- Covers the air slots of a belt chamber on a wood feeder. Air must pass; chips and fingers must not.
- Recess in the casting: 378 x 24 mm with 3.5 mm corner radii, at least 0.9 mm deep. The cover must not stand proud of it.
- Datum: the recess's middle. Four slots of 68 x 12 mm lie at 47 and 123 mm on either side.
- Three M3 threads on the long centre line, at 0 and 168 mm either way.
- Load: a finger's push and knocks from offcuts.
- Chips and fine dust outside, a warm belt inside.
- 1,200 a year.

A flat strip of 376 x 22 mm leaves 1 mm along each side of the recess, and at 0.8 mm thick it stays below the surface once it lies flat. Its corners are rounded to 2.5 mm, which leaves 1 mm there too. Square corners would lie 2.5 x 1.414 = 3.54 mm from the centres of the recess's 3.5 mm corner radii and foul by 0.04 mm, so the strip would not drop in. Aluminium 5052 does not rust and needs no paint that would clog the holes.

The openings are diamonds, 4.2 mm wide and 5.2 mm high, in five staggered rows. A round chip thicker than 3.3 mm cannot pass, and neither can a finger. Each diamond opens 10.9 mm² of a 19.6 mm² cell, so 56% is free for air. The webs between them are 1.1 mm, wider than the sheet is thick, which punching needs.

Diamonds within 5.5 mm of a screw's centre are left out, so each 3.4 mm screw hole sits in solid sheet. A turret press punches the pattern with one diamond tool, so the strip needs no die of its own.

The part in CadQuery (millimetres):

```python
"""Vent mesh."""

import math
import cadquery as cq

CLEAR = {3: 3.4, 4: 4.5, 5: 5.5, 6: 6.6, 8: 9, 10: 11, 12: 13}
MESH = (376, 22)
MESH_T = 0.8
MESH_R = 2.5  # corners, 1 mm inside the recess's 3.5 mm radii
MESH_PITCH = (5.6, 7)
MESH_HOLE = (4.2, 5.2)
MESH_SCREWS = (-168, 0, 168)
MESH_HOLES = [((k - 32.5 + row % 2 / 2) * MESH_PITCH[0], row * MESH_PITCH[1] / 2) for row in range(-2, 3) for k in range(66 - row % 2)]
MESH_HOLES = [(x, y) for x, y in MESH_HOLES if all(math.hypot(x - s, y) > 5.5 for s in MESH_SCREWS)]
DIAMOND = [(MESH_HOLE[0] / 2, 0), (0, MESH_HOLE[1] / 2), (-MESH_HOLE[0] / 2, 0), (0, -MESH_HOLE[1] / 2)]

holes = [cq.Wire.makePolygon([cq.Vector(x + a, y + b, 0) for a, b in DIAMOND], close=True) for x, y in MESH_HOLES]
holes += [cq.Wire.makeCircle(CLEAR[3] / 2, cq.Vector(x, 0, 0), cq.Vector(0, 0, 1)) for x in MESH_SCREWS]
strip = cq.Workplane("XY").rect(*MESH).val()
strip = strip.fillet2D(MESH_R, strip.Vertices())
mesh = cq.Solid.extrudeLinear(strip, holes, cq.Vector(0, 0, MESH_T))

result = cq.Workplane(obj=mesh)
```
